An M10 bolt has to pass vertically through a square deck tube and be tightened hard without crushing it. Design the insert that makes this possible.

The tube is 30 mm high outside and 24 mm wide inside, with 3 mm walls. The holes in it will be cut to suit your part. The bolt's head bears on the lower face, and another part, with a 16 mm hole for the bolt, lies flat on the upper face, so nothing may stand proud at either end. Clamp force is 15 kN. The tube must stay closed to water around your part. 1,800 a year.

The insert is a strut: it carries the clamp force from face to face, so it is exactly as long as the tube is high, 30 mm.

An 11 mm bore gives the M10 bolt normal clearance. With 16 mm outside, the ring has 106 mm² of steel, and 15 kN makes 141 MPa, safe in S235. It still leaves 4 mm to the tube's inner wall on each side.

The ends need a weld that seals the hole yet lies flat. A 1.5 mm chamfer round each outer edge makes the groove for it; the bead is then dressed flush. It also restores the bearing area under the bolt's head, and ties the sleeve to the tube's upper wall, on which the other part bears. That part's 16 mm hole leaves the sleeve's upper end uncovered, so the beads pass the clamp force into the tube. Each is 1.5 mm deep and 50 mm round, which makes 75 mm². The upper one alone would see 199 MPa in shear, and S235 yields at 136; with the lower one, which works through the tube's lower wall and sides, it is 100 MPa. Both beads must therefore keep their full depth when they are dressed.

It is drilled, chamfered and parted off round bar. S235 welds readily to the deck tube, and the two are painted together.

The part in CadQuery (millimetres):

```python
"""Short sleeve."""

import cadquery as cq

TUBE_30 = (30, 30, 3, 4)
BUSH_D = 16
WELD_CHAMFER = 1.5
CLEAR = {4: 4.5, 5: 5.5, 6: 6.6, 8: 9, 10: 11, 12: 13.5, 16: 17}  # clearance holes

d = BUSH_D
bore = CLEAR[10]
length = TUBE_30[1]

result = (
    cq.Workplane("XY")
    .circle(d / 2)
    .extrude(length)
    .edges("%CIRCLE")
    .chamfer(WELD_CHAMFER)
    .faces(">Z")
    .workplane(origin=(0, 0, 0))
    .hole(bore)
)
```
